A helical pinion sits on a 32 mm gearbox shaft, pushed up against a spacer, and something has to clamp it there from the free end. The datum is the floor of the recess in the pinion's end face. The recess is 46 mm in diameter and 12 mm deep. The shaft stops 1 mm short of its floor, inside the bore, and has an M12 thread in its end. The pinion's keyway reaches 19.3 mm from the axis. The teeth push the pinion along the shaft with up to 1.8 kN, in both directions as the drive reverses. A beam passes 10 mm beyond the pinion's face, so nothing may stand out of the recess. It runs indoors at up to 300 rpm. Please plan for 120 a year.

The clamp has to press on the pinion and not on the shaft, and the 1 mm gap at the shaft's end allows that. A thick disc on the recess floor, drawn up by one countersunk M12 screw, does the job.

It is turned from C45, 44 mm in diameter, so it drops into the 46 mm recess and covers the keyway. At 10 mm thick it ends 2 mm inside the pinion's face. The 90° countersink is wide enough to sink the screw's head as well.

Tightened to 50 N m, the screw pulls with about 50 / (0.2 × 0.012) = 21 kN, far above the 1.8 kN from the teeth, so the joint doesn't open when the drive reverses. The bore is 13 mm, and the outer edges have 0.5 mm chamfers.

The part in CadQuery (millimetres):

```python
"""Shaft end plate."""

import cadquery as cq

END_WASHER_D, END_WASHER_T, END_WASHER_BORE = 44, 10, 13
SINK = 0.2  # countersunk heads lie this far under the face
COUNTERSINK = {d: 2.24 * d + 2 * SINK for d in (8, 12)}


def ring(bore, outside, height, edge=0):
    part = cq.Workplane("XY").circle(outside / 2).circle(bore / 2).extrude(height)
    if edge:
        part = part.edges("%CIRCLE").chamfer(edge)
    return part


plate = (
    ring(END_WASHER_BORE, END_WASHER_D, END_WASHER_T, 0.5)
    .faces(">Z")
    .workplane(origin=(0, 0, END_WASHER_T))
    .cskHole(END_WASHER_BORE, COUNTERSINK[12], 90)
)

result = plate
```
